After a switch's cam has snapped over, its handle lags behind, and this spring must bring it along with 0.5 to about 1 N m. It acts between two 4 mm pins parallel to the handle shaft, one on the cam at 15.5 mm from the shaft's axis and one on the handle's driver at 22.5 mm; they lie on one radial line at OFF, and the driver's pin can move 28° to one side of the cam's and 17° to the other. The room is 6.5 mm deep between cam and frame plate, round an 18 mm collar of the shaft and inside a rivet head that begins 12.1 mm from the axis, and 20,000 springs a year must each last 10,000 operations.

The handle has to be drawn back from either side, so one torsion spring pinches both pins between its legs. Whichever way they separate, each pin pushes one leg and the coil winds tighter.

The legs lie 3 mm either side of the pins' line, which just fits 4 mm pins and 2 mm wire, and reach 26 mm, past the outer pin. Two turns of 22 mm mean diameter run inside the rivet head and stand 6.1 mm high. Wound on by 28°, the coil's inside shrinks from 20 to about 19.2 mm and still clears the collar.

The stiffness is about 206,000 x 0.785 / (2 x π x 22) = 1,170 N mm per radian, or 20 N mm per degree. A preload of 26° gives 0.53 N m, and 28° more brings it to 1.1 N m. The wire then sees 1,100 / 0.785 = 1,400 MPa, so its life has to be tested.

It is wound from spring wire on a wire former, which also bends the legs, then blackened and oiled. The program draws it as fitted, with parallel legs. It must leave the former with its legs crossed by 26° and its coil 22.8 mm in mean diameter, or it has no preload.

CAD program (CadQuery, mm):

```python
"""Return spring, drawn as fitted, with parallel legs; free, they cross by 26 degrees. They pinch a pin of the cam and one of the driver, so a handle that is let go follows the cam to OFF or ON."""

import cadquery as cq

RETURN_PIN_D = 4
RETURN_WIRE = 2
RETURN_R = 11
RETURN_TURNS = 2
RETURN_PITCH = 2.05
RETURN_REACH = 26
RETURN_KNEE = (RETURN_PIN_D + RETURN_WIRE) / 2

coils = cq.Wire.makeHelix(RETURN_PITCH, RETURN_TURNS * RETURN_PITCH, RETURN_R).Edges()[0]
outward = cq.Vector(1, 0, 0)
leg = outward * (RETURN_REACH - RETURN_R - RETURN_KNEE)

# lower leg, from its tip in to the coils
start = coils.positionAt(0)
lower_knee = start + (outward - coils.tangentAt(0)) * RETURN_KNEE
lower_tip = lower_knee + leg

# upper leg, from the coils out to its tip
end = coils.positionAt(1)
onward = coils.tangentAt(1)
upper_knee = end + (outward + onward) * RETURN_KNEE
upper_tip = upper_knee + leg

wire = cq.Wire.combine(
    [
        cq.Edge.makeLine(lower_tip, lower_knee),
        cq.Edge.makeTangentArc(lower_knee, outward * -1, start),
        coils,
        cq.Edge.makeTangentArc(end, onward, upper_knee),
        cq.Edge.makeLine(upper_knee, upper_tip),
    ],
    tol=1e-4,
)[0]

result = (
    cq.Workplane("YZ", origin=lower_tip.toTuple())
    .circle(RETURN_WIRE / 2)
    .sweep(wire, transition="transformed")
)
```
